Resist flung off a spinning 200 mm wafer ends in this fixed bowl, which leads liquid to a drain and vapour to an exhaust. Millimetres from the spindle axis and the top of the deck that carries the bowl.
- Deck and pipes are stainless. The deck's opening is 280.2 across; the joint must hold liquid. Tray walls stand 153 from the axis.
- A removable liner hangs on the bowl's top edge: 271.2 across outside, then a 23° cone from about 42 down, ending in a lip 111 across that reaches 83 down.
- Standpipe round the spindle: 28 outside, upright through the floor.
- Drain pipe, 18 outside, 38 right of the axis, its end level with the floor. Exhaust pipe, 25 outside, 38 left, standing above the floor.
- Below, a ring gasket 35 to 46 across seals against the floor at 100.2 down. A motor's top lies at 103 down.
- Photoresist, acetone, PGMEA; wiped in place.
- 120 a year; no press tools.

Everything here is round about one axis, so the bowl is spun from 1.2 mm 304 in two stages. That needs only formers, and the smooth, jointless inside wipes clean. The steel stands the solvents and welds to deck and pipes.

The shape follows the liner. The wall is 273 mm inside, 0.9 mm clear of it at the top. The cone falls 33 mm over 78.5 mm of radius, or 23°, and keeps its slope. It ends in a sump 116 mm across and 24 mm deep. The liner's lip hangs inside that with 2.5 mm to spare, so resist drips into the sump and not behind the liner.

The sump's floor is flat out to 55 mm from the axis. The exhaust hole reaches 50.6 mm, so all three pipes pass through flat metal, and the gasket below finds a flat face too. The floor's underside clears the motor by 2.8 mm. At the top, a flange 294 mm across laps the deck by 6.9 mm for the weld.

The holes for drain and exhaust are 18.2 and 25.2 mm. Cut at 18 and 25 mm, the pipes' own sizes, they wouldn't take a pipe that is full to size; so both get the 0.2 mm of play that the standpipe has.

The model, in FreeCAD:

```python
"""Bowl. The origin lies on the spindle axis, on the upper face of the sump's floor, 99 below the deck's top; z points up. The heights among the constants count from the bench."""

import math

import FreeCAD as App
import Part
from FreeCAD import Vector

SHEET = 1.2
DECK_Z = 287
BOWL_R, BOWL_FLANGE_R, BOWL_TOP = 136.5, 147, DECK_Z + SHEET
CONE_TOP, CONE_FOOT, SUMP_R, SUMP_Z = 245, 212, 58, 188
BOWL_BENDS = (3.6, 12, 5, 4.2)  # outside radii from flange to sump
STANDPIPE_D = 28
DRAIN_D = 18
EXHAUST_D = 25
OUTLET_X = 38
PIPE_FIT = 0.2


def rounded(corners):
    """A face bounded by (point, radius) corners; the first corner is sharp."""
    edges = []
    last = corners[0][0]
    for k in range(1, len(corners)):
        point, radius = corners[k]
        if radius == 0:
            edges.append(Part.LineSegment(last, point).toShape())
            last = point
            continue
        before = (corners[k - 1][0] - point).normalize()
        after = (corners[(k + 1) % len(corners)][0] - point).normalize()
        half = before.getAngle(after) / 2
        reach = radius / math.tan(half)
        start, end = point + before * reach, point + after * reach
        middle = point + (before + after).normalize() * (radius / math.sin(half) - radius)
        edges.append(Part.LineSegment(last, start).toShape())
        edges.append(Part.Arc(start, middle, end).toShape())
        last = end
    edges.append(Part.LineSegment(last, corners[0][0]).toShape())
    return Part.Face(Part.Wire(edges))


def folded(points, thickness, radii):
    """The section of a bent sheet in XZ: one face runs through the points, the metal lies on its left; radii are outside."""
    points = [Vector(x, 0, z) for x, z in points]
    ways = [(b - a).normalize() for a, b in zip(points, points[1:])]
    lefts = [Vector(-way.z, 0, way.x) for way in ways]
    shifts = [lefts[0], *[(a + b) * (1 / (1 + a.dot(b))) for a, b in zip(lefts, lefts[1:])], lefts[-1]]
    backs = [p + shift * thickness for p, shift in zip(points, shifts)]
    front_radii, back_radii = [0], [0]
    for k, radius in enumerate(radii, 1):
        turns_left = lefts[k - 1].dot(ways[k]) > 0
        front_radii.append(radius if turns_left else radius - thickness)
        back_radii.append(radius - thickness if turns_left else radius)
    front_radii.append(0)
    back_radii.append(0)
    front = list(zip(points, front_radii))
    back = list(zip(backs, back_radii))
    return rounded(front + back[::-1])


def holes(places, diameter, depth):
    """Holes that run along -z of each place."""
    return [Part.makeCylinder(diameter / 2, depth, Vector(x, y, 0), Vector(0, 0, -1)) for x, y in places]


def bowl_section():
    inside = [(BOWL_FLANGE_R, BOWL_TOP), (BOWL_R, BOWL_TOP), (BOWL_R, CONE_TOP), (SUMP_R, CONE_FOOT), (SUMP_R, SUMP_Z), ((STANDPIPE_D + PIPE_FIT) / 2, SUMP_Z)]
    return folded([(r, z - SUMP_Z) for r, z in inside], SHEET, BOWL_BENDS)


bowl = bowl_section().revolve(Vector(0, 0, 0), Vector(0, 0, 1), 360)
bowl = bowl.cut(holes([(OUTLET_X, 0)], DRAIN_D + PIPE_FIT, SHEET) + holes([(-OUTLET_X, 0)], EXHAUST_D + PIPE_FIT, SHEET))

result = bowl
Part.show(result)
```
